A cloth cutter's front guard slides up and down on an upright arm and must stay at the height where the user leaves it. A part on the arm's front face has to brake it.

- Face: 9.5 mm wide and 36 mm high, with an M2 tapped hole 4.2 mm from one long edge. The face continues 24.8 mm below the hole and 11.2 mm above it.
- The guard's channel passes 3.5 mm in front of this face.
- The guard is moved by hand many times a day, in both directions, and mustn't catch.
- Lint, some oil, and fingers nearby.
- Volume: 4,000 a year.

Friction from a light leaf spring is enough to hold a guard, and it needs no adjustment. I form one from stainless spring strip, 0.4 mm thick and 5.2 mm wide. It stays inside the face's edges and doesn't rust where fingers touch it.

One M2 screw holds the upper end through a 2.4 mm hole. Below it the strip rises to a rounded crest and comes back to the face, 22 mm under the screw. The crest stands about 3.8 mm off the face when free, so the channel at 3.5 mm presses it in by about 0.3 mm. The lower end isn't fastened. It can slide on the face as the crest flattens.

Both slopes are about 20°, so the guard rides over the crest whichever way it moves. The bends have a 1.6 mm inside radius, four times the thickness, to spare the hard strip. The braking force has to be tried with the guard.

The model, in FreeCAD:

```python
"""Guard spring. The origin is the screw hole's centre on the arm's face; y points up the arm, z out from the face."""

from math import atan2, cos, sin, tan
import FreeCAD as App
import Part
from FreeCAD import Vector

CLEAR = {2: 2.4, 2.5: 2.9, 3: 3.4, 4: 4.5}  # clearance holes, ISO 273 medium
STRIP_T = 0.4

z = STRIP_T / 2
r = 4 * STRIP_T  # inside bend radius
middle = [(3.7, z), (-3.8, z), (-12.6, 3.7), (-22.2, z + 0.1)]

# slopes of the two inclined legs
rise = atan2(3.7 - z, 12.6 - 3.8)
fall = atan2(3.7 - z - 0.1, 22.2 - 12.6)

# steps from the middle line to the upper face, mitred at the bends
peak = z / cos((rise + fall) / 2)
steps = [
    (0, z),
    (z * tan(rise / 2), z),
    (peak * sin((rise - fall) / 2), peak * cos((rise - fall) / 2)),
    (-z * sin(fall), z * cos(fall)),
]
upper = [(y + dy, h + dh) for (y, h), (dy, dh) in zip(middle, steps)]
lower = [(y - dy, h - dh) for (y, h), (dy, dh) in zip(middle, steps)]


def bend_edge(shape, point):
    """Selects the edge across the strip at point (y, z)."""
    centre = Vector(0, *point)
    return min(shape.Edges, key=lambda e: e.CenterOfMass.distanceToPoint(centre))


outline = [Vector(-2.6, y, h) for y, h in upper + lower[::-1]]
profile = Part.Face(Part.makePolygon(outline + outline[:1]))
strip = profile.extrude(Vector(2 * 2.6, 0, 0))
strip = strip.makeFillet(r, [bend_edge(strip, upper[1]), bend_edge(strip, lower[2])])
strip = strip.makeFillet(r + STRIP_T, [bend_edge(strip, lower[1]), bend_edge(strip, upper[2])])

result = strip.cut(Part.makeCylinder(CLEAR[2] / 2, STRIP_T))
Part.show(result)
```
